Holds an encoder's read head beside a travelling bridge's saddle, and locks the bridge for the truck. Heights count from the saddle's underside, lengths from its middle.

- Saddle's outer face: four M5 threads at ±19 and ±57 mm, 22 mm up.
- Read head (18 g): hangs inside, centred 33.75 mm down, with two M3 threads at ±6 mm, 6 mm deep.
- Stone track: its flank lies 3 mm further in than the saddle's face. For transport, a 3 mm packing bar goes between, and four M5 threads in the stone wait at ±19 and ±57 mm, 72 mm down.
- Transport load: half of a 280 kg bridge at 1 g, 1.4 kN along the track.
- Cleanroom. We need 24 a year.

One flat plate can do both jobs, because saddle, read head and stone all face the same way. It is 172 x 120 mm, laser-cut from 5 mm 6061 and anodised.

In use it hangs from the upper row of four M5 screws and carries only the read head. The head's two 3.4 mm holes are drilled, and M3 x 10 screws enter it by 5 mm.

For the truck, four more screws go through the lower row into the stone, with the packing bar behind, so the plate is clamped flat and not bent inward. The 1.4 kN then runs through the plate in its own plane. The two rows are 94 mm apart, so besides its 350 N along the plate an end screw takes about 520 N across it. Together that is 630 N, or 630 / (5 × 5) = 25 MPa of bearing pressure.

CAD program (FreeCAD, mm):

```python
"""Side plate."""

import FreeCAD as App
import Part
from FreeCAD import Vector

LEFT = Vector(0, 1, 0)
SIDES = (-1, 1)
M_CLEAR = {3: 3.4, 5: 5.5}  # ISO 273 medium
GUIDE_30_BLOCK_H = 45
READER_H = 17.5
READER_GAP = 2.5
READER_SIDE_HOLES = 6
SIDE_PLATE_L, SIDE_PLATE_T, SIDE_PLATE_TOP, SIDE_PLATE_FOOT = 172, 5, 35, -85
SIDE_PLATE_HOLES, SIDE_PLATE_ROWS = (-57, -19, 19, 57), (22, -72)


def bore(shape, points, way, d, depth):
    """Round holes from a face that looks along way."""
    return shape.cut([Part.makeCylinder(d / 2, depth, p, -way) for p in points])


def clear(shape, points, way, d, depth):
    """Clearance holes for screws of size d."""
    return bore(shape, points, way, M_CLEAR[d], depth)


BRIDGE_READER_Z = READER_GAP + READER_H / 2 - GUIDE_30_BLOCK_H


def make_side_plate():
    """Holds the read head under the saddle's outer edge. For shipping, the lock bar and its screws hold its lower edge to the stone."""
    plate = Part.makeBox(SIDE_PLATE_L, SIDE_PLATE_T, SIDE_PLATE_TOP - SIDE_PLATE_FOOT,
                         Vector(-SIDE_PLATE_L / 2, -SIDE_PLATE_T, SIDE_PLATE_FOOT))
    corners = [e for e in plate.Edges if abs(e.Length - SIDE_PLATE_T) < 1e-6]
    plate = plate.makeFillet(2, corners)
    plate = clear(plate, [Vector(x, 0, z) for x in SIDE_PLATE_HOLES for z in SIDE_PLATE_ROWS], LEFT, 5, SIDE_PLATE_T)
    plate = clear(plate, [Vector(s * READER_SIDE_HOLES, 0, BRIDGE_READER_Z) for s in SIDES], LEFT, 3, SIDE_PLATE_T)
    return plate


result = make_side_plate()
Part.show(result)
```
